The gland of a cable plug has to squeeze a rubber sleeve onto the jacket when its nut is tightened. This part passes the nut's force to the rubber. Heights are from the end of the plug's threaded tail.

- Tail: flat ring to stand on, 26 to 29 mm in diameter
- Crimped cable barrel: up to 22 mm across, ending at 29.5 mm
- Nut: bore 29.3 mm, narrowing to 28.45 mm. From there an 18° cone closes inward, starting at 43.6 mm with the nut loose and 41.6 mm when tight.
- Rubber sleeve: 26.1 mm outside, 15.5 mm long, to sit just beyond the barrel; it must not slide back over it
- Required closing: about 1.2 mm across at the far end, for jackets of 21 to 23 mm
- Must open again for service
- V-0; 50,000 yearly

The rubber starts beyond the barrel, so the collet is a 44 mm tube that stands on the tail and reaches over the crimp. Its foot is 29 mm outside and 26.4 mm inside.

At 30 mm an inner ledge narrows the bore to 24.5 mm and stops the rubber sliding back. Beyond it, ten slots 1.4 mm wide divide the wall into fingers 13.5 mm long. Their tips measure 28.1 mm across. With the nut tight the cone is 26.9 mm there, so the fingers close by the 1.2 mm needed. Each slot narrows by only about 0.4 mm, and the fingers never touch.

The wall is 1.3 mm at the root of the fingers and thins toward their tips. Unfilled PA6 V0 bends more easily than a glass-filled grade and springs open when the nut is undone. The tube tapers toward its tip, so it leaves an injection mould straight along its axis.

The part in build123d (millimetres):

```python
"""Collet."""

from math import radians, tan
from build123d import *

DRAFT = 0.6
COLLET_D, COLLET_WALL, COLLET_L, COLLET_SEAT, LEDGE_D, FINGERS, FINGER_GAP = 29, 1.3, 44, 30, 24.5, 10, 1.4
SLOPE = tan(radians(DRAFT))
SEAL_D = COLLET_D - 2 * (COLLET_WALL + SLOPE * COLLET_SEAT)


def turned(*corners):
    """A solid of revolution about z, from (diameter, z) corners."""
    with BuildPart() as body:
        with BuildSketch(Plane.XZ):
            Polygon(*[(d / 2, z) for d, z in corners], align=None)
        revolve(axis=Axis.Z)
    return body.part


# Stands on the tail, over the crimp; the nut's cone closes its fingers on the seal, by 1.2 across
tip_d, ledge = COLLET_D - 2 * SLOPE * COLLET_L, COLLET_SEAT - COLLET_WALL
with BuildPart() as collet:
    add(turned((COLLET_D - 2 * COLLET_WALL, 0), (COLLET_D, 0), (tip_d, COLLET_L), (SEAL_D + 0.3, COLLET_L), (SEAL_D, COLLET_SEAT),
               (LEDGE_D, COLLET_SEAT), (LEDGE_D, ledge), (SEAL_D, ledge)))
    with BuildSketch(Plane.XY.offset(COLLET_SEAT + 0.5)):
        with PolarLocations(SEAL_D / 2, FINGERS):
            Rectangle(4 * COLLET_WALL, FINGER_GAP)
    extrude(amount=COLLET_L - COLLET_SEAT, taper=-1, mode=Mode.SUBTRACT)

result = collet.part
```
